Needed: a lid for a drone's slide-in battery pack, 300,000 a year. The user must never open the pack, but pulls it out by its tail end.

Datum: the tray's rim is z 0; y runs aft from its front face.

- Tray: ABS, 23 mm wide, 61.6 mm long at the rim, walls 1 mm. Its tail wall slopes forward on its way down, 21.4° from upright. A charging plug's opening breaks the side rim from y 5.9 to 14.5.
- Space above the rim: 1.25 mm.
- Lithium cell: top at z −0.8, underside at z −8.8, rear face at y 53.8. It may swell upward to the rim and must not creep aft.
- Charging board: top at z −4.6, to be held down near (±9, 2.9). Its lamp is at (−6.75, 12.7).
- Latch tongue in the tray's floor: top at z −10.3, free end at y 55. A thumb lifts it about 1 mm; it must never reach the cell.

The lid closes for good, so it is moulded in ABS and welded ultrasonically to the tray. Ridges 0.3 mm high under its side edges melt into the rim. They stop short of the plug's opening, where there is no rim to weld. Short ribs inside the rim, with 0.1 mm play, place the lid for welding.

The plate is 1 mm thick and flat over the cell, which keeps the swelling room free. Two posts end 0.05 mm above the charging board and hold it down without bending it.

Behind the cell a leg with a web reaches down to z −9.0. It keeps the cell from creeping aft. Its tip also stops the latch tongue after 1.3 mm, enough to unlatch but 0.2 mm short of the cell's underside. Two small tabs stand out at the tail as finger grips, and a 1.6 mm hole shows the charging lamp.

CAD program (build123d, mm):

```python
"""Battery lid. Here y runs forward: the tray's front face lies at y 7 and its rim at z 16.3."""

import math
from build123d import *

WALL = 1.0
SHELL_WALL = 1.2
RIB = 0.9
DRAFT = 1
RIB_DRAFT = 0.6
TAIL_Y = -57.2
TAIL_Z = 23
END_LEAN = 21.4
BELLY_Z = 3.6
BOARD_T = 0.8
CELL_SIZE, CELL_Y, CELL_Z, CELL_SWELL = (20, 37, 8), -28.3, 7.5, 0.8  # with its protection board; room for a tenth of its thickness
CASE_X = 11.5
CASE_FRONT_Y = 7
CASE_Z = (BELLY_Z + SHELL_WALL + 0.2, CELL_Z + CELL_SIZE[2] + CELL_SWELL)
CELL_PLAY = 0.3
DIRECTOR_H = 0.3
THUMB_W = 6.2
LATCH_STOP_Z = 7.3
CHARGE_LAMP = (-6.75, -5.7)
GRIP_X, GRIP_OUT = (5.7, 10), 0.8
CHARGER_X = 10.2
CHARGER_Y = (-8, 5.8)
CHARGER_Z = 10.9
USB_Y = -3.2
FAR = 150


def sin(degrees):
    return math.sin(math.radians(degrees))


def cos(degrees):
    return math.cos(math.radians(degrees))


def tan(degrees):
    return math.tan(math.radians(degrees))


def polar(radius, degrees, centre=(0, 0)):
    return centre[0] + radius * cos(degrees), centre[1] + radius * sin(degrees)


def outline(points, z, inset=0.0):
    """A closed wire at height z, anticlockwise through corners (x, y) or like a belt round circles (x, y, radius; negative if hollow)."""
    ahead = [*points[1:], points[0]]
    if len(points[0]) == 2:
        normals = [Vector(b[1] - a[1], a[0] - b[0]).normalized() for a, b in zip(points, ahead)]
        return Wire.make_polygon([Vector(*p, z) - (normals[k - 1] + normals[k]) * (inset / (1 + normals[k - 1].dot(normals[k]))) for k, p in enumerate(points)])
    normals = [math.degrees(math.atan2(b[1] - a[1], b[0] - a[0]) - math.acos((a[2] - b[2]) / math.dist(a[:2], b[:2]))) for a, b in zip(points, ahead)]
    edges = []
    for k, (a, b) in enumerate(zip(points, ahead)):
        turn = (normals[k] - normals[k - 1]) % 360 - 360 * (a[2] < 0)
        arc = [(*polar(a[2] - inset, normals[k - 1] + turn * f, a), z) for f in (0, 0.5, 1)]
        edges += [Edge.make_three_point_arc(*arc), Edge.make_line(arc[2], (*polar(b[2] - inset, normals[k], b), z))]
    return Wire(edges)


def tapered(points, z0, z1, draft=DRAFT, inset=0.0, true_at=None):
    """The outline drawn from z0 to z1, narrowing by the draft on the way; it has its size at z0 or at true_at."""
    slope = tan(draft) * math.copysign(1, z1 - z0)
    return Solid.make_loft([outline(points, z, inset + (z - (z0 if true_at is None else true_at)) * slope) for z in (z0, z1)], ruled=True)


def corners(x0, x1, y0, y1, radius=0):
    (x0, x1), (y0, y1) = sorted((x0, x1)), sorted((y0, y1))
    points = [(x0 + radius, y0 + radius), (x1 - radius, y0 + radius), (x1 - radius, y1 - radius), (x0 + radius, y1 - radius)]
    return [(*p, radius) for p in points] if radius else points


def slab(x0, x1, y0, y1, z0, z1):
    return Solid.make_box(abs(x1 - x0), abs(y1 - y0), abs(z1 - z0), Plane((min(x0, x1), min(y0, y1), min(z0, z1))))


def rib(x0, x1, y0, y1, root, tip):
    """A drafted rib that has its size at the tip."""
    return tapered(corners(x0, x1, y0, y1), root, tip, RIB_DRAFT, true_at=tip)


def boss(x, y, d, root, tip, draft=RIB_DRAFT):
    """A drafted round that has its diameter at the tip."""
    plane = Plane((x, y, root), z_dir=(0, 0, tip - root))
    return Solid.make_cone(d / 2 + abs(tip - root) * tan(draft), d / 2, abs(tip - root), plane) if draft else Solid.make_cylinder(d / 2, abs(tip - root), plane)


def pin(x, y, d, z0, z1):
    return boss(x, y, d, z0, z1, draft=0)


def profile(points, along):
    """A section drawn out far to both sides: (y, z) along x, or (x, z) along y."""
    spots = [(-FAR, *p) if along == "x" else (p[0], -FAR, p[1]) for p in points]
    return Solid.extrude(Face(Wire.make_polygon(spots)), (2 * FAR, 0, 0) if along == "x" else (0, 2 * FAR, 0))


def both_sides(*solids):
    return [*solids, *(s.mirror(Plane.YZ) for s in solids)]


def common(a, b):
    return Part(list(a.intersect(b).solids()))


def tail_y(z, inset=0.0):
    """The y, at height z, of the drone's sloping tail wall, with which the battery ends flush."""
    return TAIL_Y + (TAIL_Z - z) * tan(END_LEAN) + inset / cos(END_LEAN)


def charger_pegs():
    return [(s * (CHARGER_X - 1.7), CHARGER_Y[1] - 1.7) for s in (1, -1)]


def energy_directors():
    """Ridges under the lid's right edge, fore and aft of the USB notch, which melt into the tray's rim."""
    x, z = CASE_X - WALL / 2, CASE_Z[1]
    ridge = profile([(x - DIRECTOR_H, z), (x, z - DIRECTOR_H), (x + DIRECTOR_H, z)], "y")
    return [common(ridge, slab(0, FAR, y0, y1, 0, FAR)).solid() for y0, y1 in ((tail_y(z, 0.5), USB_Y - 5), (USB_Y + 5, CASE_FRONT_Y - 0.5))]


z = CASE_Z[1]
with BuildPart() as lid:
    with BuildSketch(Plane.XY.offset(z)):
        add(Face(outline(corners(-CASE_X, CASE_X, tail_y(z), CASE_FRONT_Y), 0)))
        for s in (1, -1):
            add(Face(outline(corners(s * GRIP_X[0], s * GRIP_X[1], tail_y(z + WALL) - GRIP_OUT, tail_y(z) + 2, 0.7), 0)))
    extrude(amount=WALL)
    inner = CASE_X - WALL - 0.1
    add([rib(-inner + 1, inner - 1, tail_y(z - 1, WALL + 0.1), tail_y(z - 1, WALL + 0.1) + RIB, z, z - 1),
         *both_sides(rib(inner - RIB, inner, tail_y(z, 2.5), CELL_Y - CELL_SIZE[1] / 2 - 0.5, z, z - 1), rib(inner - RIB, inner, CASE_FRONT_Y - 5, CASE_FRONT_Y - WALL - 0.15, z, z - 1))])
    add(both_sides(boss(CHARGER_X - 1.2, charger_pegs()[0][1], 2.2, z, CHARGER_Z + BOARD_T + 0.05)))  # these hold the charging board down
    back = CELL_Y - CELL_SIZE[1] / 2 - CELL_PLAY  # a leg behind the cell keeps it in place and stops the latch's tongue short of it
    add([rib(-THUMB_W / 2, THUMB_W / 2, back - WALL, back, z, LATCH_STOP_Z), rib(-WALL / 2, WALL / 2, back - 2.2, back - WALL / 2, z, LATCH_STOP_Z)])
    add(both_sides(*energy_directors()))
    add(pin(*CHARGE_LAMP, 1.6, z, z + WALL), mode=Mode.SUBTRACT)

result = lid.part
```
